Four of these link the upright and top fittings of an arch that carries a 5 kg sensor head over an outdoor robot, and together they take 3 g jolts, about 150 N, from any direction. Each lies at 45° between two nylon sockets on one axis, 25.3 mm across and 38 mm deep, whose floors are 124.7 mm apart; an M5 × 35 screw crosses each socket 14 mm from its floor, both from the same side, through a clearance hole that starts 19 mm from the axis. The yearly need is 100, and rain gets to them.

Strength hardly matters here. The worst is a sideways jolt, which also bends the uprights below. A quarter of 150 N over an upright's 384 mm, from its foot to the bend, gives at most 14.4 Nm at the strut's lower end, even if the foot is free to turn. A 25 × 3 mm tube with a section modulus of 1,022 mm³ then sees about 14 MPa, and 6061-T6 yields at some 240 MPa.

The wall is set by the cross screws instead. At 3 mm, both walls are tapped M5, which gives 6 mm of thread in all, and the 35 mm screw reaches through both. No nut or insert is needed inside the tube.

A 25 mm tube leaves 0.3 mm in the sockets, less the powder coat, for epoxy, which takes up the play, while the screws hold the joint as it cures. At 124.7 mm long the strut reaches both floors and so spaces the two fittings. It is sawn from stock 6061-T6 tube, drilled and tapped in a jig, and powder coated.

The part in FreeCAD (millimetres):

```python
"""Strut."""

import math
import FreeCAD as App
import Part
from FreeCAD import Vector

TUBE_D = 25
TUBE_WALL = 3
STRUT_RUN = 108
TUBE_STOP = 14
STRUT_L = round(STRUT_RUN * math.sqrt(2) - 2 * TUBE_STOP, 1)
CROSS_SCREW = 14  # from a tube's end


def tapped(size, z):
    """A hole across the whole tube, along y."""
    return Part.makeCylinder(size / 2, 2 * TUBE_D, Vector(0, -TUBE_D, z), Vector(0, 1, 0))


length = STRUT_L

tube = Part.makeCylinder(TUBE_D / 2, length)
tube = tube.cut(Part.makeCylinder(TUBE_D / 2 - TUBE_WALL, length))
result = tube.cut([tapped(5, z) for z in (CROSS_SCREW, length - CROSS_SCREW)])

Part.show(result)
```
